Design the support for the free end of a lead screw, which is also the carriage's end stop. Yearly need: 3,000.

Datums are the screw's axis and the face toward the carriage. A 695 ball bearing (13 mm outside, 4 mm wide) is already pressed on the screw and lies from 0.7 to 4.7 mm behind that face. The shaft ends at 5.5 mm. The bearing must be free to slide lengthwise, as the screw can grow 0.14 mm when warm.

The bed offers a step 30 mm wide and 6.5 mm long, 23 mm below the axis, with its wall at the carriage side. Two M3 screws rise from it, 16 mm apart and 2.7 mm behind the face, 5.3 mm proud. A 3 mm dowel stands 2 mm proud between them. The piece goes on before the M3 screws, slid along the axis from outside, and is then centred sideways by the lead screw.

Tool brackets pass over it 9 mm above the axis. The carriage can push with 100 N anywhere on the face.

The bearing decides the thickness. A seat 5.2 mm deep in a 6.5 mm plate leaves 0.5 mm behind the bearing, more than the 0.14 mm that the screw grows, and a 1.3 mm lip with a 10 mm hole. The seat is bored to 13.02 mm so that the outer ring can slide.

The plate is milled from 6061-T6 flat bar, with seat and foot cut in one set-up to hold the height between them. It is 30 mm wide, and its top is 8 mm above the axis, 1 mm under the brackets.

The dowel slot is open toward the carriage, because the plate slides on from outside. At 3.3 mm wide it leaves 0.15 mm each side for centring. Two M3 threads, 6.5 mm deep, hold the foot.

A push at the very top gives 100 × 31 = 3,100 N mm. The screws work 3.5 mm from the foot's outer edge, so each takes 443 N, or 88 MPa.

The model, in FreeCAD:

```python
"""End plate."""

import math

import FreeCAD as App
import Part
from FreeCAD import Vector

CORNER_R = 0.6
LEAD_IN = 0.3  # chamfer at every mouth and round both faces
M3 = 3
M3_DRILL = 2.5
TAP_RUN_OUT = 1  # drilled depth under a blind thread
DRILL_POINT = 140
WIDTH = 30
STEP_Z, PLATE_T = 6, 6.5
FOOT_INSET = 3.8
FOOT_PITCH = 16
FOOT_THREAD = 6.5
DOWEL_SLOT_W, DOWEL_SLOT_DEPTH, DOWEL_SLOT_END = 3.3, 2.4, 3.4  # the step places the plate lengthwise; across, it has 0.15 a side to be set in line
AXIS_Z = 29
SCREW_HOLE_D = 10
END_PLATE_TOP, END_PLATE_R = 37, 2
TIP_SEAT_D, TIP_SEAT_DEPTH = 13.02, 5.2  # the outer ring floats, so that the screw can grow when warm
FOOT_YS = (-FOOT_PITCH / 2, FOOT_PITCH / 2)


def drill_point(d):
    return d / 2 / math.tan(math.radians(DRILL_POINT / 2))


def bore(d, depth, mouth, direction):
    """A flat-bottomed or through hole with its lead-in."""
    hole = Part.makeCylinder(d / 2, depth, mouth, direction)
    lead_in = Part.makeCone(d / 2 + LEAD_IN, d / 2, LEAD_IN, mouth, direction)
    return hole.fuse(lead_in)


def drilled(d, depth, mouth, direction):
    """A blind hole that ends in the drill's point."""
    hole = Part.makeCylinder(d / 2, depth, mouth, direction)
    point = Part.makeCone(d / 2, 0, drill_point(d), mouth + direction * depth, direction)
    return hole.fuse(point)


def tapped(depth, mouth, direction):
    """A blind M3 thread."""
    thread = bore(M3, depth, mouth, direction)
    return thread.fuse(drilled(M3_DRILL, depth + TAP_RUN_OUT, mouth, direction))


def dowel_slot():
    """Open toward the plate's inner face."""
    r = DOWEL_SLOT_W / 2
    y = STEP_Z - AXIS_Z
    z = DOWEL_SLOT_END
    side = [
        Vector(r + LEAD_IN, y, z),
        Vector(r, y + LEAD_IN, z),
        Vector(r, y + DOWEL_SLOT_DEPTH, z),
    ]
    other_side = [Vector(-p.x, p.y, p.z) for p in reversed(side)]
    section = Part.Face(Part.makePolygon(side + other_side + side[:1]))
    straight = section.extrude(Vector(0, 0, PLATE_T))

    # the round end, a half turn below the straight part
    middle = [Vector(0, y + DOWEL_SLOT_DEPTH, z), Vector(0, y, z)]
    half = Part.Face(Part.makePolygon(side + middle + side[:1]))
    end = half.revolve(Vector(0, 0, z), Vector(0, 1, 0), 180)
    return straight.fuse(end).removeSplitter()


def plate_foot():
    """Two threads and the dowel's slot in a plate's foot. A plate lies on its outer face, with the screw's axis on Z and its foot toward -Y."""
    threads = [
        tapped(FOOT_THREAD, Vector(x, STEP_Z - AXIS_Z, FOOT_INSET), Vector(0, 1, 0))
        for x in FOOT_YS
    ]
    return threads + [dowel_slot()]


def upright_edges(shape, y):
    return [
        e for e in shape.Edges
        if all(abs(v.Y - y) < 1e-4 for v in e.Vertexes)
        and abs(e.Vertexes[0].Z - e.Vertexes[-1].Z) > 1
    ]


def end_plate_blank():
    foot_y = STEP_Z - AXIS_Z
    top_y = END_PLATE_TOP - AXIS_Z
    blank = Part.makeBox(WIDTH, top_y - foot_y, PLATE_T, Vector(-WIDTH / 2, foot_y, 0))
    blank = blank.makeFillet(END_PLATE_R, upright_edges(blank, top_y))
    return blank.makeFillet(CORNER_R, upright_edges(blank, foot_y))


plate = end_plate_blank()
face_edges = [
    e for e in plate.Edges
    if abs(e.Vertexes[0].Z - e.Vertexes[-1].Z) < 1e-4
]
plate = plate.makeChamfer(LEAD_IN, face_edges)
plate = plate.cut(bore(TIP_SEAT_D, TIP_SEAT_DEPTH, Vector(0, 0, PLATE_T), Vector(0, 0, -1)))
plate = plate.cut(bore(SCREW_HOLE_D, PLATE_T, Vector(0, 0, 0), Vector(0, 0, 1)))
for tool in plate_foot():
    plate = plate.cut(tool)

result = plate.removeSplitter()
Part.show(result)
```
